This is the face of a wooden drawer that is pulled with one finger, at up to 25 N, and is carried away to a table at times. From the drawer's underside, it joins two sides 10 mm thick and 79 mm high, with long edges rounded to 1 mm and inner faces 339 mm apart, and a 4 mm bottom whose underside is 5 mm up; when shut it must stop against the front ends of the box's walls, which are 12 mm thick with inner faces 361 mm apart. The box's underside is 9 mm below that datum and its top 96 mm above, and the whole box folds between legs 385 mm apart, so the face must pass there too; 10,000 a year, indoors.

Width comes first. 381 mm passes between the legs with 2 mm a side and still overlaps each box wall by 10 mm, so the front is its own stop when the drawer shuts. It is beech, 94 mm high and 18 mm thick.

The thickness allows housings 8 mm deep for the sides, with 10 mm of wood left in front. They hold each side on both faces. They cut across the front's grain, so their walls are end grain, which glues poorly; but a 25 N pull puts only 0.01 N/mm² of shear on some 2,400 mm² of glued faces. Each housing runs 1 mm past the side at top and bottom, which lets its 2 mm cutter radius clear the side's corners. A groove 5 mm deep takes the bottom.

A 28 mm hole in the middle admits a finger and needs no bought handle. Its edges are rounded to 2 mm at front and back, and the front's outer edges to 8 mm. A hooked finger pulls on the hole's back edge with up to 25 N, and left sharp it would bite into the finger. The router works from behind, then from the front.

The model, in CadQuery:

```python
"""Drawer front. Its back is y = 0, and z = 0 is the drawer's underside."""

import cadquery as cq

INNER = 385  # between the legs
EDGE = 2
FIT, PLAY = 0.2, 0.5  # in a glued housing, and a side where wood slides
BOX_H = 105
BOX_T = 12
PLY, GROOVE, GROOVE_LIP = 4, 5, 5
RIM = 12  # above the tray
FRONT_H, FRONT_T, FRONT_R, FRONT_Z, FINGER_D = 94, 18, 8, 2, 28
DRAWER_T = 10
DRAWER_PLAY = 1
HOUSED, HOUSING_R = 8, 2  # of its sides in its front
GROOVE_W = PLY + FIT
BOX_IN = INNER - 2 * BOX_T
TRAY_Z = BOX_H - RIM - PLY
DRAWER_Z = GROOVE_LIP + PLY
FINGER_Z = FRONT_Z - DRAWER_Z + FRONT_H / 2
DRAWER_H = TRAY_Z - DRAWER_Z - 2 * PLAY
DRAWER_IN = BOX_IN - 2 * (DRAWER_PLAY + DRAWER_T)
FRONT_W = INNER - 4 * DRAWER_PLAY  # it passes between the uprights when the box is folded

front = (
    cq.Workplane("XZ", origin=(0, 0, FINGER_Z))
    .rect(FRONT_W, FRONT_H)
    .extrude(FRONT_T)
    .faces("<Y")
    .edges()
    .fillet(FRONT_R)
    .faces("<Y")
    .workplane(centerOption="CenterOfBoundBox")
    .hole(FINGER_D)
    .faces("|Y")  # a hooked finger pulls on the hole's back edge
    .edges("%CIRCLE")
    .fillet(EDGE)
)

housings = (
    cq.Workplane("XZ", origin=(0, 0, DRAWER_H / 2))
    .rarray(DRAWER_IN + DRAWER_T, 1, 2, 1)
    .rect(DRAWER_T + FIT, DRAWER_H + HOUSING_R)
    .extrude(HOUSED)
    .edges("|Y")
    .fillet(HOUSING_R)
)

groove = cq.Workplane("XY", origin=(0, -GROOVE, GROOVE_LIP)).box(
    DRAWER_IN, GROOVE, GROOVE_W, centered=(True, False, False)
)

result = front.cut(housings).cut(groove)
```
